A transformer radiator hangs from one crane hook while it is fitted to its tank. Design the lifting point on its top header.

The header is a horizontal steel pipe, 88.9 mm in diameter; take its axis as the datum. Cooling panels hang from it, 22.5 mm to either side of the lifting point, and their ends stay below the axis. Nothing may stand more than 150 mm above the axis. The hook's shackle has a 20 mm pin, and its ears need about 10 mm of room below the pin.

The pull is 4,800 N, straight up, with a factor of 2 against yield. The lifting point stays on the radiator outdoors. One is needed on each radiator, 3,000 a year.

This is a flat plate of 10 mm S235, laser cut and welded across the pipe. The cut gives it a saddle of the pipe's own radius, reaching down to 26 mm above the axis. That is about 84 mm of weld on each face, and the foot stays above the panels.

The eye is 30 mm, so a 20 mm pin enters easily. Its centre is 70 mm above the axis. Under load the pin's underside is 65 mm up, 20 mm clear of the pipe, which leaves room for the shackle's ears.

The plate is 90 mm wide and ends at 102 mm, well under the limit, with top corners rounded to 40 mm. Above the eye 17 mm of metal remains: 4,800 / (2 × 17 × 10) = 14 MPa in shear. The pin bears at 4,800 / (20 × 10) = 24 MPa. Both are far inside the factor of 2.

CAD program (CadQuery, mm):

```python
"""Centre lug."""

import cadquery as cq

PIPE_D = 88.9
PIPE_R = PIPE_D / 2
LUG_W = 90
LUG_T = 10
LUG_FOOT = 26
LUG_CORNER = 3
CENTRE_LUG_TOP = 102
CENTRE_LUG_CORNER = 40
CENTRE_EYE_Z = 70
CENTRE_EYE_D = 30
top = CENTRE_LUG_TOP
corner = CENTRE_LUG_CORNER
eye_z = CENTRE_EYE_Z
eye_d = CENTRE_EYE_D

plate = (
    cq.Workplane("XY")
    .center(0, (LUG_FOOT + top) / 2)
    .rect(LUG_W, top - LUG_FOOT)
    .extrude(LUG_T / 2, both=True)
    .edges("|Z and <Y")
    .fillet(LUG_CORNER)
    .edges("|Z and >Y")
    .fillet(corner)
)
pipe = cq.Workplane("XY").circle(PIPE_R).extrude(LUG_T, both=True)
eye = cq.Workplane("XY").center(0, eye_z).circle(eye_d / 2).extrude(LUG_T, both=True)

result = plate.cut(pipe).cut(eye)
```
